We need the lid of a volcano-themed toy quadcopter, with a cone that ends in a lit crater. Heights are from the floor, positions from the craft's axis, in mm.

The hull's rim is at z 30: a square with its corners cut flat 30.2 out on the diagonals, and sides hollowed to 24.6 at their middles. The hull's wall is 1 thick, and the middle of its +x side is open for the battery door, 10.1 wide at the rim. Hull bosses for 1.4 screws stand at (±20.6, ±7). Connectors on the board below reach z 31.7 within 18 of the axis, and a wire aerial reaches z 48.7, 6 off the axis.

The crater's clear window has a 17.2 rim and a 15.0 spigot, 1.4 deep. When an arm folds up, its 5.8 wide duct crosses the lid's corner up to z 32, beyond 27.5 from the axis; its 10.6 wide cheeks reach z 30.5.

The battery door's ear, 5.2 wide, ends at z 31.2. Its M1.6 screw enters level at (23.6, 0, 29.3), is undone after every flight and pulls with 7 N in a crash. Yearly need: 50,000.

The lid is a 1 mm shell in ABS, injection moulded and parted at its rim. Its flat top is at z 34, clear of the connectors. The cone narrows from 30.8 across at its foot to 19.3 at z 51 and takes the aerial.

The crater has a 17.4 recess over a 15.2 hole, so the window drops in with 0.1 to spare on each side. Four spigots, 1 mm deep, locate the lid inside the hull. Countersunk screws sit in lowered facets at z 32.6.

Each corner has a 6.2 wide notch up to z 32.8 for the folded duct, and a shallower one, 11.1 wide, for the cheeks.

A thread cut in ABS would not last with a screw that is undone after every flight. A lug behind the door therefore has a 2.6 hole, 4 deep, for a brass M1.6 insert. That hole and the door's recess face sideways, and one slide forms both.

The model, in FreeCAD:

```python
"""Top cover."""

import math

import FreeCAD as App
import Part
from FreeCAD import Vector

WALL = 1.0
THIN = 0.95
DRAFT = 1.0
ARM_TURNS = {"front left": -45, "rear left": 45, "rear right": 135, "front right": 225}
RIM_Z = 30.0
SIDE = 24.6  # centre to the middle of a hollow side
CORNER_U = 30.2
CORNER_R = 1.0
PLUG_WAY_HALF = 5.2
COVER_SCREWS = [(x, y) for x in (20.6, -20.6) for y in (7.0, -7.0)]
BOSS_D = 3.2
POCKET_HALF = 5.55
COVER_Z, COVER_LEAN, COVER_EDGE_R = 34.0, 14, 0.7
COVER_SIDE_R = 75.0
FACET_Z = 32.6
FACET_FLOOR = [(19.0, 6.4), (29.0, 13.4)]
FACET_BRINK = [(17.2, 9.4), (29.0, 17.66)]
CONE = [(15.4, COVER_Z), (12.0, 40.0), (9.65, 51.0)]  # foot of the flare, its top, crater rim
CONE_FLARE_R, CONE_RIM_R = 11.0, 0.6
CRATER_R, CRATER_SEAT_Z, CRATER_HOLE_R = 8.7, 50.3, 7.6
NOTCH_HALF, NOTCH_Z, LIP_Z = 3.1, 32.8, 30.8
SPIGOT_L, SPIGOT_H = 9.0, 1.0
DOOR_X = 23.6
DOOR_PLAY = 0.15
DOOR_SCREW_Z = 29.3
EAR_HALF, EAR_TOP, EAR_R = 2.6, 31.2, 1.0
INSERT_D = 2.6
LUG_L = 5.0
CLEAR_D = 1.6
SUNK_HEAD_D, SINK_D, SINK_DEPTH = 2.5, 2.8, 0.2
ORIGIN = Vector(0, 0, 0)
X_DIR = Vector(1, 0, 0)
Z_DIR = Vector(0, 0, 1)


def tan(degrees):
    return math.tan(math.radians(degrees))


def both_sides(half):
    """An outline from its half on the +y side."""
    return [*half, *((x, -y) for x, y in reversed(half) if y)]


def outline(points, z):
    corners = [Vector(x, y, z) for x, y in points]
    return Part.makePolygon(corners + corners[:1])


def drafted(x0, x1, half, z0, z1, true_at=None, angle=DRAFT):
    """A strip drawn out from z0 to z1 and narrowing on the way; it has its own size at true_at, or else at z0."""
    grow = 0 if true_at is None else abs(true_at - z0) * tan(angle)
    wires = []
    for z in (z0, z1):
        g = grow - abs(z - z0) * tan(angle)
        wires.append(outline(both_sides([(x0 - g, half + g), (x1 + g, half + g)]), z))
    return Part.makeLoft(wires, True, True)


def plan(inset, side_r, z):
    """The body from above: four hollow sides between four square corners."""
    hub = Vector(SIDE + side_r, 0, z)
    radius = side_r + inset
    # Centre of the rounding between a hollow side and a corner's flat
    s = math.sqrt(2) * (CORNER_U - inset - CORNER_R)
    d = hub.x - s
    y = (math.sqrt(2 * (radius + CORNER_R) ** 2 - d**2) - d) / 2
    centre = Vector(s - y, y, z)
    to_side = (hub - centre).normalize()
    to_flat = Vector(1, 1, 0).normalize()
    to_middle = (to_side + to_flat).normalize()
    a, m, b = (centre + v * CORNER_R for v in (to_side, to_middle, to_flat))
    start = Vector(a.x, -a.y, z)
    middle = Vector(hub.x - radius, 0, z)
    b2, m2, a2 = (Vector(p.y, p.x, z) for p in (b, m, a))
    edges = []
    for turn in range(0, 360, 90):
        spin = App.Rotation(Z_DIR, turn)
        for points in ((start, middle, a), (a, m, b), (b, b2), (b2, m2, a2)):
            points = [spin.multVec(p) for p in points]
            curve = Part.Arc(*points) if len(points) == 3 else Part.LineSegment(*points)
            edges.append(curve.toShape())
    return Part.Wire(edges)


def countersink():
    """The seat of a countersunk screw in a face at z = 0."""
    cone = (SUNK_HEAD_D - CLEAR_D) / 2
    profile = [
        (0, 2),
        (SINK_D / 2, 2),
        (SINK_D / 2, -SINK_DEPTH),
        (SUNK_HEAD_D / 2, -SINK_DEPTH),
        (CLEAR_D / 2, -SINK_DEPTH - cone),
        (CLEAR_D / 2, -3),
        (0, -3),
        (0, 2),
    ]
    wire = Part.makePolygon([Vector(r, 0, z) for r, z in profile])
    return Part.Face(wire).revolve(ORIGIN, Z_DIR, 360)


def cover_form(inset):
    """The cover as one solid, or with an inset the room under it."""
    top = COVER_Z - inset
    wires = [plan(inset + (z - RIM_Z) * tan(COVER_LEAN), COVER_SIDE_R, z) for z in (RIM_Z, top)]
    form = Part.makeLoft(wires, True, True)
    if not inset:
        form = form.makeFillet(COVER_EDGE_R, [e for e in form.Edges if e.CenterOfMass.z > top - 0.001])

    wires = []
    for z, half in ((FACET_Z, FACET_FLOOR), (COVER_Z + 0.1, FACET_BRINK)):
        wires.append(outline(both_sides([(x - inset / 3, y) for x, y in half]), z - inset))
    facet = Part.makeLoft(wires, True, True)
    for turn in range(0, 360, 90):
        form = form.cut(facet.rotated(ORIGIN, Z_DIR, turn))

    foot, waist, rim = (Vector(r - inset, 0, z) for r, z in CONE)
    foot.z = top
    rim += Vector(inset / 3, 0, -1.6 * inset)
    chord = waist - foot
    flare_r = CONE_FLARE_R + inset
    sagitta = flare_r - math.sqrt(flare_r**2 - (chord.Length / 2) ** 2)
    middle = (foot + waist) * 0.5 + Vector(-chord.z, 0, chord.x).normalize() * sagitta
    lines = Part.makePolygon([waist, rim, Vector(0, 0, rim.z), Vector(0, 0, top), foot])
    flare = Part.Arc(foot, middle, waist).toShape()
    cone = Part.Face(Part.Wire([*lines.Edges, flare])).revolve(ORIGIN, Z_DIR, 360)
    if not inset:
        rim_edges = [e for e in cone.Edges if isinstance(e.Curve, Part.Circle) and abs(e.CenterOfMass.z - rim.z) < 0.001]
        cone = cone.makeFillet(CONE_RIM_R, rim_edges)
    return form.fuse(cone).removeSplitter()


def cover_notch():
    """Clears the folded duct and the cheeks beside it."""
    duct = drafted(27.5, 33, NOTCH_HALF, RIM_Z - 1, NOTCH_Z, NOTCH_Z)
    cheeks = drafted(27.0, 33, POCKET_HALF, RIM_Z - 1, LIP_Z, LIP_Z)
    return duct.fuse(cheeks).removeSplitter()


def door_seat(reach=3.0):
    """The recess for the door's ear, and the hole for the insert that takes the door's screw."""
    half = EAR_HALF + DOOR_PLAY
    recess = Part.makeBox(reach, 2 * half, 6, Vector(DOOR_X, -half, EAR_TOP + DOOR_PLAY - 6))
    recess = recess.makeFillet(EAR_R + DOOR_PLAY, [e for e in recess.Edges if e.BoundBox.XLength > reach / 2])
    depth = LUG_L - WALL
    hole = Part.makeCylinder(INSERT_D / 2, depth, Vector(DOOR_X - depth, 0, DOOR_SCREW_Z), X_DIR)
    return recess.fuse(hole)


def door_lug():
    """Hangs from the cover behind the door's ear, twice as wide as its insert."""
    lug = drafted(DOOR_X - LUG_L, DOOR_X + 0.3, INSERT_D, FACET_Z - WALL / 2, DOOR_SCREW_Z - INSERT_D - 1, DOOR_SCREW_Z)
    rounding = Part.makeCylinder(INSERT_D - 0.02, DOOR_X, Vector(0, 0, DOOR_SCREW_Z), X_DIR)
    block = Part.makeBox(DOOR_X, 3 * INSERT_D, 5, Vector(0, -1.5 * INSERT_D, DOOR_SCREW_Z))
    return lug.common(rounding.fuse(block).removeSplitter())


def make_cover():
    cover = cover_form(0).cut(cover_form(WALL))
    notch = cover_notch()
    for turn in ARM_TURNS.values():
        cover = cover.cut(notch.rotated(ORIGIN, Z_DIR, turn))
    # Spigots that locate it in the hull; the one toward +x lies between the door's jambs
    inner = SIDE - WALL - 0.1
    for turn in range(0, 360, 90):
        half = SPIGOT_L / 2 if turn else PLUG_WAY_HALF - 0.3
        spigot = drafted(inner - THIN, inner, half, FACET_Z - 0.8, RIM_Z - SPIGOT_H, RIM_Z)
        root = drafted(inner - 0.3, inner + 0.5, half - 0.1, FACET_Z - 0.8, RIM_Z)
        cover = cover.fuse(spigot.rotated(ORIGIN, Z_DIR, turn))
        cover = cover.fuse(root.rotated(ORIGIN, Z_DIR, turn))
    cover = cover.fuse(door_lug()).removeSplitter()
    cover = cover.cut(door_seat())
    boss_r = (BOSS_D + 0.2) / 2
    boss_h = FACET_Z - 0.3 - RIM_Z
    for x, y in COVER_SCREWS:
        cover = cover.fuse(Part.makeCone(boss_r, boss_r + boss_h * tan(DRAFT), boss_h, Vector(x, y, RIM_Z)))
    for x, y in COVER_SCREWS:
        cover = cover.cut(countersink().translated(Vector(x, y, FACET_Z)))
    # Crater
    cover = cover.cut(Part.makeCylinder(CRATER_R, 2, Vector(0, 0, CRATER_SEAT_Z)))
    cover = cover.cut(Part.makeCylinder(CRATER_HOLE_R, 3, Vector(0, 0, CRATER_SEAT_Z - 3)))
    return cover.removeSplitter()


result = make_cover()
Part.show(result)
```
